Background: this body carries a delivery robot's wheel steering and slides upright on two guides. Datum: the steering axis, z 0 at the lower bearing's underside, x outboard, in mm.

- Two 30 × 55 × 13 bearings, stacked up from z 0. A cap clamps their outer rings with M4 screws at (±14, ±31).
- A 40 × 50 × 5 seal below them. Gear teeth rise to z −7.5.
- Gearbox: 42 square, axis at x −54, face at z 5, pilot 26, M4 threads on a 34 circle at 45°. Its pinion's hub, 18 in diameter, comes up through this body to z 2.
- Guide bushings: 26 barrels at (−114, ±48), flanges on z 5, four M4 screws each on a 36 circle at 45°.
- Damper: M6 stud from below at (−114, 0).
- Gear guard below: M4 screws at (−48, ±31).
- A 4 mm pin on the gear, at radius 29.5 and up to z −3, must stop at ±95° from outboard.
- Load on the axis at the floor, z −214: 1,000 N upward, or 330 N upward with 260 N sideways.
- 200 a year.

Bearings, pinion and guides must stay parallel and at their centres, so one block of 6061-T6 carries them all. Every seat is bored in the first set-up. The second faces the underside, counterbores the gearbox's screw holes and cuts the stop groove.

A 12 mm plate reaches from the steering axis to the guides. The sideways load is its worst case: beside the gearbox's pilot about 51 mm of width is left under 71 N m, which gives 58 MPa.

The bearing boss is 65 mm wide. That leaves 5 mm of wall round the bearings and 0.5 mm to the gearbox. It is 76 mm long, for the cap's screws. Its top lies at z 25.7, 0.3 mm below the stacked bearings, so the cap always bears on the rings.

The seal's smaller bore forms the bearings' lower shoulder. The groove is 4.4 mm wide and 5 mm deep, so the pin's tip stays 1 mm off its floor.

The model, in build123d:

```python
"""Steering housing. Here z 0 is the floor, 214 mm below the brief's datum."""

import math
from build123d import *

STEER_STOP = 95
MODULE = 1.5
GEAR_TEETH = 48
PINION_TEETH = 24
CENTRES = MODULE * (GEAR_TEETH + PINION_TEETH) / 2
PLATE_Z = 207
PLATE_TOP = 219
BEARING_Z = 214
BOSS_TOP = 240
HOUSING_TOP = BOSS_TOP - 0.3  # the cap always bears on the outer rings
BEARING_OD = 55
SEAL_OD = 50
STOP_R = 29.5
STOP_PIN = 4
ROD_X = -114
ROD_Y = 48
BUSH_D = 26
BUSH_PCD = 36
GEARBOX_PCD = 34


def grid(xs, ys):
    return [(x, y) for x in xs for y in ys]


def both(*sizes):
    return [s * v for v in sizes for s in (1, -1)]


def ring(d, count, start=0):
    return [(d / 2 * math.cos(a := math.radians(start + 360 * k / count)), d / 2 * math.sin(a)) for k in range(count)]


RODS = grid([ROD_X], both(ROD_Y))
BUSH_HOLES = [(x + dx, y + dy) for x, y in RODS for dx, dy in ring(BUSH_PCD, 4, 45)]
CAP_HOLES = grid(both(14), both(31))
GUARD_HOLES = grid([-48], both(31))
GEARBOX_HOLES = [(x - CENTRES, y) for x, y in ring(GEARBOX_PCD, 4, 45)]
X, Y, Z = Vector(1, 0, 0), Vector(0, 1, 0), Vector(0, 0, 1)
CUT = Mode.SUBTRACT


def rounds(points, d, start, end, along="z"):
    """Cylinders along an axis from start to end; points give the other two coordinates, in x, y, z order."""
    low, k = min(start, end), "xyz".index(along)
    return [Solid.make_cylinder(d / 2, abs(end - start), Plane((*p[:k], low, *p[k:]), z_dir=(X, Y, Z)[k])) for p in points]


def drill(points, d, start, end, along="z"):
    add(rounds(points, d, start, end, along), mode=CUT)


def turned(profile, along="z", mode=Mode.ADD):
    """Revolves a closed profile of (diameter, position) about an axis."""
    with BuildSketch(Plane.XY if along == "x" else Plane.XZ) as section:
        with BuildLine():
            Polyline([(s, d / 2) if along == "x" else (d / 2, s) for d, s in profile], close=True)
        make_face()
    revolve(section.sketch, Axis.X if along == "x" else Axis.Z, mode=mode)


def prism(face, along, start, end):
    """A face drawn in the other two coordinates, pushed along an axis."""
    plane = {"x": Plane.YZ.offset(start), "y": Plane.XZ.offset(-start), "z": Plane.XY.offset(start)}[along]
    solids = [Solid.extrude(plane * f, (X, Y, Z)["xyz".index(along)] * (end - start)) for f in face.faces()]
    return solids[0] if len(solids) == 1 else Compound(solids)


def housing_outline():
    with BuildSketch() as sketch:
        with BuildLine():
            half = [(41, 0), (41, 41), (-52, 41), (ROD_X + 20, ROD_Y + 19), (ROD_X - 19, ROD_Y + 19), (ROD_X - 19, 0)]
            Polyline(half[1:-1] + [(x, -y) for x, y in half[-2:0:-1]], close=True)
        make_face()
        fillet(sketch.vertices().group_by(Axis.X)[-1], 40)
        fillet([v for v in sketch.vertices() if v.X < -40], 10)
    return sketch.face()


def boss_outline():
    with BuildSketch() as sketch:
        RectangleRounded(65, 76, 22)
    return sketch.face()


def stop_groove():
    """Its ends meet the stop pin at the hard stops."""
    with BuildSketch() as sketch:
        SlotArc(Edge.make_circle(STOP_R, start_angle=0.4 - STEER_STOP, end_angle=STEER_STOP - 0.4), STOP_PIN + 0.4)
    return sketch.face()


with BuildPart() as part:
    add([prism(housing_outline(), "z", PLATE_Z, PLATE_TOP), prism(boss_outline(), "z", PLATE_TOP, HOUSING_TOP)])
    turned([(0, PLATE_Z), (SEAL_OD, PLATE_Z), (SEAL_OD, BEARING_Z), (BEARING_OD, BEARING_Z), (BEARING_OD, HOUSING_TOP - 0.4), (BEARING_OD + 0.8, HOUSING_TOP), (0, HOUSING_TOP)], mode=CUT)
    drill([(-CENTRES, 0)], 20, PLATE_Z, PLATE_TOP)
    drill([(-CENTRES, 0)], 26, PLATE_TOP - 3, PLATE_TOP)  # gearbox pilot
    drill(GEARBOX_HOLES, 4.5, PLATE_Z, PLATE_TOP)
    drill(GEARBOX_HOLES, 8, PLATE_Z, PLATE_Z + 4.5)
    drill(RODS, BUSH_D + 0.1, PLATE_Z, PLATE_TOP)
    drill(BUSH_HOLES + GUARD_HOLES, 4, PLATE_Z, PLATE_TOP)
    drill([(ROD_X, 0)], 6, PLATE_Z, PLATE_TOP)
    drill(CAP_HOLES, 4, HOUSING_TOP - 11, HOUSING_TOP)
    drill(CAP_HOLES, 3.3, HOUSING_TOP - 14, HOUSING_TOP)
    add(prism(stop_groove(), "z", PLATE_Z, PLATE_Z + 5), mode=CUT)

result = part.part
```
